This part carries the torque of a sealed gear motor out through the seals to an underwater camera's cradle. Put zero at the camera-side face of a 10 x 22 x 6 mm ball bearing, positive toward the camera: a pocket of 17 mm diameter runs to 2.5 mm, two O-rings for a 10 mm shaft sit at 7.5 and 12 mm in a bore that ends at 16 mm, and the cradle has an 8 mm hole from 17 to 30 mm with an M4 set screw across it at 23 mm. The motor's tang, 3 mm thick and 6 mm wide, reaches from -15 to -8 mm inside a 14 mm space. Torque is 2 N·m, 3 at the limit, and 30 bar of fresh or salt water pushes the shaft inward; 60 a year are wanted.

Sea pressure on a 10 mm shaft is 78.5 mm² x 3 MPa = 236 N, always inward. A 13 mm collar, 2 mm thick, passes it to the bearing's inner ring and fits the pocket with 0.5 mm to spare.

The O-rings run on bare metal in salt water, so I turn the shaft from 316. It goes in from the motor side, tip first, through both rings. The tip is therefore only 8 mm, and a 2.5 mm long cone leads the rings up to their 10 mm track.

The set screw bears on a flat 1 mm deep and 6 mm long. Because the flat lies on the thinner tip, its edges and any screw marks never touch the rings. Torsion there at 3 N·m, taken on a 7 mm round, is 16 x 3,000 / (π x 7³) = 45 MPa.

At the other end a slot 3.05 mm wide and 7 mm deep slides over the motor's tang, so the motor comes away without tools on the joint.

The part in build123d (millimetres):

```python
"""Tilt shaft. The flat lies on a thinner tip, and a cone leads the O-rings onto their track.
z points to the camera; the bearing's camera-side face, the brief's zero, is at z = -8."""

from build123d import *

DOWN = (Align.CENTER, Align.CENTER, Align.MAX)
CRADLE_X = 52
CHEEK_X = 53
CHEEK_T = 8
MOUNT_L = 12
TANG = 3
TANG_L = 10
ROD_D, PIVOT_D, TANG_DEEP, FLAT_L, FLAT_DEEP = 10, 8, 7, 6, 1
TILT_BEARING = (10, 22, 6)
TILT_BEARING_AT = -14
PIVOT_DEEP = 12


def outline(corners, on=Plane.XY):
    """A flat outline through corners (x, y, radius)."""
    with BuildSketch(on) as sketch:
        with BuildLine():
            Polyline(*[c[:2] for c in corners], close=True)
        make_face()
        for x, y, *radius in corners:
            if radius and radius[0]:
                fillet(sketch.vertices().sort_by_distance((x, y, 0))[0], radius[0])
    return sketch.sketch


def section(*corners):
    """The half section of a round piece through corners (diameter, z, chamfer)."""
    plain, points = [Vector(c[0] / 2, c[1]) for c in corners], []
    for k, (corner, here) in enumerate(zip(corners, plain)):
        neighbours = plain[k - 1], plain[(k + 1) % len(plain)]
        points += [here + (p - here).normalized() * corner[2] for p in neighbours] if corner[2:] else [here]
    return outline([(p.X, p.Y) for p in points], Plane.XZ)


with BuildPart() as part:
    tip, collar, end = CHEEK_X + CHEEK_T - CRADLE_X + PIVOT_DEEP, TILT_BEARING_AT + TILT_BEARING[2], TILT_BEARING_AT - MOUNT_L + 3.5
    revolve(section((0, tip), (PIVOT_D, tip, 0.8), (PIVOT_D, tip - PIVOT_DEEP), (ROD_D, tip - PIVOT_DEEP - 2.5), (ROD_D, collar + 2), (13, collar + 2), (13, collar), (ROD_D, collar),
                    (ROD_D, end, 0.4), (0, end)), Axis.Z)
    with Locations((0, 0, end + TANG_DEEP)):
        Box(2 * ROD_D, TANG + 0.05, TANG_L, align=DOWN, mode=Mode.SUBTRACT)
    with Locations((FLAT_DEEP - PIVOT_D / 2, 0, tip - PIVOT_DEEP / 2)):           # the flat for the set screw
        Box(2, ROD_D, FLAT_L, align=(Align.MAX, Align.CENTER, Align.CENTER), mode=Mode.SUBTRACT)

result = part.part
```
